- Brings light from LEDs on a small circuit board to two lamp holes and a light bar in a curved panel.
- Datum: middle of the board's front face; x right, y up, z toward the panel.
- Lamp holes: 3.0 mm, at (2, 4.6) and (23.5, 4.6); the panel's face is at z = 10.3 and 7.5 there.
- Bar opening: upright slot, 13.3 x 4.3 mm, at (−23.4, 0); face at z = 8.5.
- The LEDs lie on the board under the openings.
- Two 2.4 mm panel posts end at z = 3.2, at (−13.5, 6.2) and (18.8, 6.2), and can hold the part down.
- Keep clear: 6 mm square switches, 3.5 mm high, at (−8.6, −1.2) and (13, −1.2); screw posts, 4.6 mm, at (−18, −4.6) and (23, −4.6).
- No load; indoors. 40,000 a year.

Three separate light pipes would mean three small parts to place. One PC moulding joins them on a web and drops in as a single piece.

The web is 1.5 mm thick and stands on three pegs, 1.6 mm above the board, which leaves room for the LEDs beneath. Its top lies at z = 3.1, so the panel's posts trap it with 0.1 mm of play and no glue or screw is needed. It runs above y = 2.6, just past the switches, and turns down at the left end to carry the bar.

The two pipes are 2.6 mm across at their tips, 0.2 mm clear of the holes all round. Since the panel curves away, one is about 7.1 mm long and the other 4.3 mm; their middles end level with the face or just behind it. But their tips are flat and the face slopes, so their upper edges stand about 0.2 and 0.4 mm proud; before the mould is made, the tips must be trimmed to the face's curve, as the bar's end is. The bar's end follows the curve and lies flush. The pipes are drafted, so they leave a polished mould cleanly.

The model, in build123d:

```python
"""Light guide. A light bar and two lamp pipes on one web, which stands on the board.

The origin is the middle of the panel's face; the board's front face lies at z = -11.3.
"""

import math
from build123d import *

DRAFT = 0.7
FASCIA_R = 98.3
FASCIA = (62, 22)
FASCIA_BOW = (1.2, -2.7)
LAMPS, LAMP_D = ((2, 4.6), (23.5, 4.6)), 2.8
BAR_X, BAR = -23.4, (13, 4)  # the light bar
KEY_BOARD_Z = -11.3
GUIDE_Z = (-9.7, -8.2)
SLOPE = math.tan(math.radians(DRAFT))


def boss(d, root, tip):
    """A drafted post along z, d across at its tip."""
    high = abs(tip - root)
    return Solid.make_cone(d / 2 + high * SLOPE, d / 2, high, Plane((0, 0, root), (1, 0, 0), (0, 0, tip - root)))


def pin(d, start, end):
    return Solid.make_cylinder(d / 2, abs(end - start), Plane((0, 0, start), (1, 0, 0), (0, 0, end - start)))


def block(x, y, z):
    """A box between the given pairs of faces."""
    return Solid.make_box(*(abs(b - a) for a, b in (x, y, z)), Plane((min(x), min(y), min(z))))


def corner_skin(outer, inner):
    """A layer that follows the panel's curve, between two depths under its face."""
    half = FASCIA[1] / 2
    arc = lambda depth: [(0, y, z - depth) for y, z in ((-half - 2, FASCIA_BOW[0] + 0.05), (0, 0), (half + 2, FASCIA_BOW[1] - 0.75))]
    a, b = arc(outer), arc(inner)
    side = Face(Wire([Edge.make_three_point_arc(*a), Edge.make_line(a[2], b[2]), Edge.make_three_point_arc(*b[::-1]), Edge.make_line(b[0], a[0])]))
    axis = Axis((0, 0, -FASCIA_R), (0, 1, 0))
    return Solid.revolve(side.rotate(axis, -25), 50, axis)


def face_height(x, y):
    """How far the panel's curved face stands out from its middle; negative where it lies behind."""
    low, high = FASCIA_BOW
    t = 2 * y / FASCIA[1]
    return -x ** 2 / (2 * FASCIA_R) + t * (high - low) / 2 + t * t * (high + low) / 2


GUIDE_PEGS = [(-13.5, 6.2), (18.8, 6.2)]

low, high = GUIDE_Z
with BuildPart() as guide:
    add(block((BAR_X - 2.4, LAMPS[1][0] + 2.2), (2.6, 7.6), GUIDE_Z))
    add(block((BAR_X - 2.4, BAR_X + 2.4), (-7, 7.6), GUIDE_Z))
    for x, y in LAMPS:
        with Locations((x, y)):
            add(boss(LAMP_D - 0.2, high, face_height(x, y) - 0.1))
    with BuildPart() as bar:
        with BuildSketch(Plane.XY.offset(high)):
            with Locations((BAR_X, 0)):
                SlotOverall(*BAR, rotation=90)
        extrude(amount=9, taper=DRAFT)
        add(corner_skin(0, 20), mode=Mode.INTERSECT)
    with Locations(*GUIDE_PEGS, (BAR_X, -6)):
        add(pin(1.8, KEY_BOARD_Z, low))

result = guide.part
```
